Measured from the screw that holds it on a plastic seat, this switch contact of a toy's hand controller joins a motor lead to one of two bars, both 22.5 to 27.5 mm along. At rest it touches the minus bar's underside, 2.18 above the seat; a stick's toe, 12 to 16 along, then comes down from 1.9 to 0.9 above the seat and must bring it onto the plus bar, whose top is at 1.18. The screw is 2 mm, a 1.5 peg stands 4 behind it, another leaf comes from the opposite side, so this one must end short of 25 along, the current is 0.35 A and 1.4 A with the motor stalled, and 80,000 are needed a year.

The leaf is spring, conductor and solder tag in one, so it is stamped from phosphor bronze strip, 0.3 thick and 4.4 wide. A flat foot has a 2.1 hole for the screw and a 1.6 hole for the peg, which keeps the leaf from turning as the screw is driven. The foot runs on to 8.5 behind the screw, so the lead is soldered clear of the plastic.

From 2.6 ahead of the screw the leaf rises at 7° for 21.6 mm. Left free, its tip would reach 2.95 above the seat; the minus bar holds it down to 2.18, which leaves a gap of 0.7 to the plus bar. The leaf ends 24.3 along, between the two bars but short of the leaf opposite.

With a rise of 5° the tip would only just reach the minus bar and press on it with almost no force, so a resting leaf couldn't be trusted to carry the motor's current. At 7° the bar holds the tip down by 0.8, which gives about 0.2 N of contact force.

At rest the toe stands 0.3 clear, so it can't hold the leaf off the minus bar. At full throw the toe moves on after contact, which presses the leaf onto the bar. The stress at the foot is then an estimated 380 MPa, still to be tested, against 240 MPa with a 5° rise. So the strip is spring-hard, which yields only above 500 MPa.

CAD program (CadQuery, mm):

```python
"""Switch leaf. The origin is its screw hole; the solder tag lies behind the peg, clear of the plastic."""

import math

import cadquery as cq

STRIP = 0.3
STRIP_HOLE_D = 2.1
CLOCK_HOLE_D = 1.6
LEAF_W = 4.4
LEAF_FLAT = 2.6
LEAF_L = 21.6
LEAF_RISE = 7  # takes the free tip 0.8 past the minus bar, which holds it down
LEAF_BEND_R = 2
LEAF_PEG, LEAF_TAG = 4, 8.5  # behind the screw


def bend_point(radius, angle):
    """A point on the bend, at an angle from where the strip leaves the flat."""
    a = math.radians(angle)
    return (LEAF_FLAT + radius * math.sin(a), STRIP + LEAF_BEND_R - radius * math.cos(a))


# side profile: flat, bend and straight rise
leaf = (
    cq.Workplane("XZ")
    .moveTo(-LEAF_TAG, 0)
    .lineTo(LEAF_FLAT, 0)
    .threePointArc(
        bend_point(LEAF_BEND_R + STRIP, LEAF_RISE / 2),
        bend_point(LEAF_BEND_R + STRIP, LEAF_RISE),
    )
    .polarLine(LEAF_L, LEAF_RISE)
    .polarLine(STRIP, LEAF_RISE + 90)
    .lineTo(
        bend_point(LEAF_BEND_R, LEAF_RISE)[0],
        bend_point(LEAF_BEND_R, LEAF_RISE)[1],
    )
    .threePointArc(bend_point(LEAF_BEND_R, LEAF_RISE / 2), (LEAF_FLAT, STRIP))
    .lineTo(-LEAF_TAG, STRIP)
    .close()
    .extrude(LEAF_W / 2, both=True)
)

# the screw hole, at the origin, and the hole for the peg that clocks the strip
leaf = (
    leaf.copyWorkplane(cq.Workplane("XY", origin=(0, 0, STRIP)))
    .pushPoints([(0, 0)])
    .hole(STRIP_HOLE_D)
    .pushPoints([(-LEAF_PEG, 0)])
    .hole(CLOCK_HOLE_D)
)

result = leaf
```
